- Encloses the air duct of a fanless server card and is the face that buyers see.
- Datum: x from tail, y from top edge, z from the card's back.
- It sits on a frame at z 13, 267 × 98.5 mm, and may rise to z 39.
- Ten M2 screws come up at x 9, 65, 113, 228, 253 and y 12.2, 93.2; their tips reach z 15.9.
- Cooling fins fill y 15.8 to 89.6, up to z 35.65, and enter from below through a 76 mm throat centred at y 52.7.
- Foam, 2 mm thick over the fins and 7 mm beside them, must be squeezed by 25 to 40%.
- A bracket at x 267 takes two countersunk M2 screws at y 11.5 and 93.9, z 33.6. They reach 5.1 mm in, and their cones are still 2.8 mm wide at the end face.
- A tail extender uses the same two places at x 0.
- Every gram counts. Volume: 100,000 a year.

Nearly everything asked of this cover runs the full length, so it is an extrusion in aluminium 6063-T6, sawn, milled, tapped and anodised gold.

The roof is 2 mm thick. Its underside at z 37 squeezes the top foam to 1.35 mm, or by 32%. The duct is 83.6 mm wide, which squeezes the side foam to 4.9 mm, or by 30%.

Feet 3.5 mm thick run along both sides of the throat and give the ten screws 2.9 mm of thread. Two beads under the roof leave 1.4 mm of metal beside the end threads, whose 3 mm chamfers at the bracket clear the screws' cones.

The top-edge side would be a thick solid wall, so a chamber of 6.1 × 21.7 mm hollows it and saves about 95 g. For looks, 124 grooves, 0.9 mm deep, are milled down each side; 2 mm of wall remains behind them at the chamber. A notch on the other side leaves only 0.9 mm, the weakest place.

CAD program (CadQuery, mm):

```python
"""Shroud."""

from math import radians, tan
import cadquery as cq

LENGTH, WIDTH, HEIGHT = 267, 98.5, 39
BAND = 13  # height of the black frame
DUCT_Y = 52.7  # middle of the air duct
VENT_Z = 22.2
VENT_SCREW_PITCH = (82.4, 22.8)
M2 = 2
M2_CORE = 1.6
VENT_SCREWS = [(DUCT_Y + i * VENT_SCREW_PITCH[0] / 2, VENT_Z + j * VENT_SCREW_PITCH[1] / 2) for j in (-1, 1) for i in (-1, 1)]
END_THREAD = 6
END_DRILL = 7.5
END_CHAMFER = 3
SKIN, OUTER_WALL, LEDGE = 2, 2.9, 2.3
INNER_WALL, DUCT_W, THROAT_W, FOOT_H, BEAD_R = 1.9, 83.6, 76, 3.5, 2.4
GROOVES, GROOVE_PITCH, GROOVE_DEPTH, GROOVE_ANGLE = 124, 2.15, 0.9, 82
NOTCH_X, NOTCH_FLOOR, NOTCH_DEPTH = 117.3, 14.6, 3.1
GROOVE_X = [LENGTH / 2 + (i - (GROOVES - 1) / 2) * GROOVE_PITCH for i in range(GROOVES)]
SCREW_X = (9, 65, 113, 228, 253)
SCREW_SPAN = 81
SCREWS = [(x, DUCT_Y + side * SCREW_SPAN / 2) for side in (-1, 1) for x in SCREW_X]


def bar(y0, z0, y1, z1, r=0):
    """A full-length bar from its corners in y, z, with rounded long edges."""
    body = (
        cq.Workplane("YZ")
        .moveTo((y0 + y1) / 2, (z0 + z1) / 2)
        .rect(y1 - y0, z1 - z0)
        .extrude(LENGTH)
    )
    return body.edges("|X").fillet(r) if r else body


def shroud_profile():
    """The extrusion along x: a duct with feet and screw beads, and a hollow chamber along the top edge."""
    roof = HEIGHT - SKIN
    body = (
        bar(0, BAND, WIDTH, HEIGHT)
        .cut(bar(DUCT_Y - DUCT_W / 2, BAND + FOOT_H, DUCT_Y + DUCT_W / 2, roof, 0.4))
        .cut(bar(DUCT_Y - THROAT_W / 2, 0, DUCT_Y + THROAT_W / 2, roof - 1))
    )
    for y, z in VENT_SCREWS[2:]:
        body = body.union(bar(y - BEAD_R, z - BEAD_R, y + BEAD_R, HEIGHT, 1))
    return body.cut(bar(OUTER_WALL, BAND + LEDGE, DUCT_Y - DUCT_W / 2 - INNER_WALL, roof, 0.8))


flank = tan(radians(GROOVE_ANGLE / 2))
half = GROOVE_DEPTH * flank
grooves = cq.Workplane("XY")
for y, inward in ((0, 1), (WIDTH, -1)):
    for x in GROOVE_X:
        grooves = grooves.polyline([(x - half, y), (x + half, y), (x, y + inward * GROOVE_DEPTH)]).close()
grooves = grooves.extrude(HEIGHT)

floor, mouth = NOTCH_FLOOR / 2, NOTCH_FLOOR / 2 + NOTCH_DEPTH * flank
notch = (
    cq.Workplane("XY", origin=(NOTCH_X, WIDTH, 0))
    .polyline([(-floor, -NOTCH_DEPTH), (floor, -NOTCH_DEPTH), (mouth, 0), (-mouth, 0)])
    .close()
    .extrude(HEIGHT)
)

shroud = shroud_profile().cut(grooves).cut(notch)
shroud = (
    shroud.copyWorkplane(cq.Workplane("XY", origin=(0, 0, BAND)))
    .pushPoints(SCREWS)
    .circle(M2 / 2)
    .cutBlind(FOOT_H)
)
shroud = (
    shroud.copyWorkplane(cq.Workplane("YZ", origin=(LENGTH, 0, 0)))
    .pushPoints(VENT_SCREWS[2:])
    .cskHole(M2, END_CHAMFER, 90, END_THREAD)
    .pushPoints(VENT_SCREWS[2:])
    .hole(M2_CORE, END_DRILL)
)
# for a tail extender
shroud = (
    shroud.copyWorkplane(cq.Workplane("YZ"))
    .pushPoints(VENT_SCREWS[2:])
    .circle(M2 / 2)
    .cutBlind(END_THREAD)
    .pushPoints(VENT_SCREWS[2:])
    .circle(M2_CORE / 2)
    .cutBlind(END_DRILL)
)

result = shroud
```
